A fitter pushes this slider with a finger to switch an air valve by hand and leave it on. Datum in mm: axis of a sprung pin x 0, valve's middle y 0, cover's underside z 0.
- It rides on a rail, 7.8 wide, with its top at z 10.5. Below z 8.5 the rail narrows to 6.8; the floor is at z 7.6. It must go on without screws.
- Its bay runs from x -5.9 to 4.6. Travel is 3.6 toward -x.
- The pin stands at y 2. It is 2 wide, with a dome of radius 1.8 whose top is at z 10.94 at rest. "On" presses it down 1.1 at most; it then pushes back with about 12 N.
- The rail is hollow from y -3.1 to 3.1, down to z 9.1.
- At rest the pin must hold the slider, and a thin rod must reach it.
- Finger force up to 25 N; 160,000 a year.

Sliding, snapping on and holding a cam profile all suit acetal, injection moulded. Two legs, 0.9 mm thick, reach down beside the rail. Their barbs hook 0.38 mm under each lip, so each leg spreads only once, when the slider is pushed on.

The slider is 6.9 mm long in a 10.5 mm bay, which gives the 3.6 mm of travel. At rest the pin's dome sits in a 1.8 mm hole and holds it. The same hole, with a countersunk mouth, lets a thin rod press the pin.

Under the roof a cam 1.8 mm wide falls from the hole's edge at 25° to a crest at z 9.84, which is 1.1 mm below the pin's rest. The crest lies 2.74 mm from the hole's centre, so full travel carries the pin past it. There the cam rises again, and the pin's own push keeps the slider on.

A ridge 0.5 mm high, behind a shallow groove, gives the finger its hold.

The model, in CadQuery:

```python
"""Slider."""

from math import hypot, radians, sqrt, tan
import cadquery as cq

PITCH = 14
CROWN = 1.2
DEPTH = 88  # from the product's back to the edges of the cover's front; BODY_TOP is to the cover's underside
BODY_TOP = 77
COVER_T = DEPTH - BODY_TOP
SLIDER_BAY = (43.9, 54.4)
BAY_FLOOR = 7.6
RAIL_W = 7.8
RAIL_BED = 9.1
RAIL_TOP = 10.5
RAIL_NECK = 6.8
RAIL_LIP = 8.5
CLIP_PLAY = 0.12
SLIDER_W, SLIDER_L, PIN, SLIDER_HOLE = 9.8, 6.9, (49.8, 2), 1.8
RIDGE_L, RIDGE_H, GROOVE_L, GROOVE_DEEP, DIMPLE_D = 1.5, 0.5, 0.8, 0.4, 2.8
ROOF, RAMP, CAM_W, DETENT, PIN_TRAVEL = RAIL_TOP + 0.2, 25, 1.8, 0.25, 1.1  # the cam under the slider
PIN_DOME = 1.8
PIN_TOP = ROOF + PIN_DOME - sqrt(PIN_DOME ** 2 - SLIDER_HOLE ** 2 / 4)  # the dome sits in the slider's hole, and so holds it at off
CREST = SLIDER_HOLE / 2 + (ROOF - PIN_TOP + PIN_TRAVEL) / tan(radians(RAMP)), PIN_TOP - PIN_TRAVEL
DRAFT = 0.5
CROWN_R = (PITCH ** 2 / 4 + CROWN ** 2) / (2 * CROWN)


def drafted(points, start, end, angle=2):
    """A prism along x between two levels over a counterclockwise polygon in y and z that narrows toward the second by the draft angle."""
    inset = abs(end - start) * tan(radians(angle))
    count = len(points)
    normals = []
    for i in range(count):
        (y0, z0), (y1, z1) = points[i], points[(i + 1) % count]
        length = hypot(y1 - y0, z1 - z0)
        normals.append(((z0 - z1) / length, (y1 - y0) / length))
    near = [cq.Vector(start, y, z) for y, z in points]
    far = []
    for i, (y, z) in enumerate(points):
        (ay, az), (by, bz) = normals[i - 1], normals[i]
        mitre = inset / (1 + ay * by + az * bz)
        far.append(cq.Vector(end, y + mitre * (ay + by), z + mitre * (az + bz)))
    outlines = [near, far]
    for i in range(count):
        j = (i + 1) % count
        outlines.append([near[i], near[j], far[j], far[i]])
    faces = [cq.Face.makeFromWires(cq.Wire.makePolygon(outline, close=True)) for outline in outlines]
    return cq.Workplane(obj=cq.Solid.makeSolid(cq.Shell.makeShell(faces)))


def crown(y):
    """The height at y of the cover's rounded front, which the slider's top follows."""
    return COVER_T + CROWN - CROWN_R + sqrt(CROWN_R ** 2 - y ** 2)


def clip_section():
    """The slider in y and z: two legs whose barbs snap under the rail's lips, with the roof left high for the crown."""
    inside, barb, foot = RAIL_W / 2 + CLIP_PLAY, RAIL_NECK / 2 + CLIP_PLAY, BAY_FLOOR + 0.2
    right = [
        (inside, ROOF), (inside, RAIL_LIP - 0.03), (barb, RAIL_LIP - 0.03), (barb, RAIL_LIP - 0.3),
        (inside, foot), (SLIDER_W / 2, foot), (SLIDER_W / 2, 2 * COVER_T),
    ]
    return right + [(-y, z) for y, z in reversed(right)]


ahead, top = SLIDER_BAY[1] - PIN[0], COVER_T + CROWN
back = ahead - SLIDER_L

# the crown narrows from the crest to both ends, like the legs
axis_z = top - CROWN_R
back_r = CROWN_R - (CREST[0] - back) * tan(radians(DRAFT))
ahead_r = CROWN_R - (ahead - CREST[0]) * tan(radians(DRAFT))
crowned = (
    cq.Workplane("XZ")
    .polyline([
        (back, axis_z), (back, axis_z - back_r), (CREST[0], axis_z - CROWN_R),
        (ahead, axis_z - ahead_r), (ahead, axis_z),
    ])
    .close()
    .revolve(360, (0, axis_z), (1, axis_z))
)
slider = (
    drafted(clip_section(), CREST[0], back, DRAFT)
    .union(drafted(clip_section(), CREST[0], ahead, DRAFT))
    .intersect(crowned)
)

# thumb ridge
ridge_y = (SLIDER_W - 0.2) / 2
ridge = (
    cq.Workplane("YZ", origin=(ahead - RIDGE_L, 0, 0))
    .moveTo(-ridge_y, COVER_T)
    .lineTo(ridge_y, COVER_T)
    .lineTo(ridge_y, crown(ridge_y) + RIDGE_H)
    .threePointArc((0, top + RIDGE_H), (-ridge_y, crown(ridge_y) + RIDGE_H))
    .close()
    .extrude(RIDGE_L)
)

# groove before it
groove = (
    cq.Workplane("YZ", origin=(ahead - RIDGE_L - GROOVE_L, 0, 0))
    .moveTo(-PITCH / 2, COVER_T - GROOVE_DEEP)
    .threePointArc((0, top - GROOVE_DEEP), (PITCH / 2, COVER_T - GROOVE_DEEP))
    .lineTo(PITCH / 2, top + 1)
    .lineTo(-PITCH / 2, top + 1)
    .close()
    .extrude(GROOVE_L)
)

# the ramp falls to a crest and rises a little behind it
cam = (
    cq.Workplane("XZ", origin=(0, PIN[1], 0))
    .polyline([(SLIDER_HOLE / 2, ROOF), CREST, (ahead, CREST[1] + DETENT), (ahead, COVER_T), (CREST[0], COVER_T)])
    .close()
    .extrude(CAM_W / 2, both=True)
)

slider = (
    slider.union(ridge)
    .cut(groove)
    .union(cam)
    .copyWorkplane(cq.Workplane("XY", origin=(0, 0, top)))
    .pushPoints([(0, PIN[1])])
    .cskHole(SLIDER_HOLE, DIMPLE_D, 70, COVER_T - RAIL_BED + CROWN)
)

result = slider
```
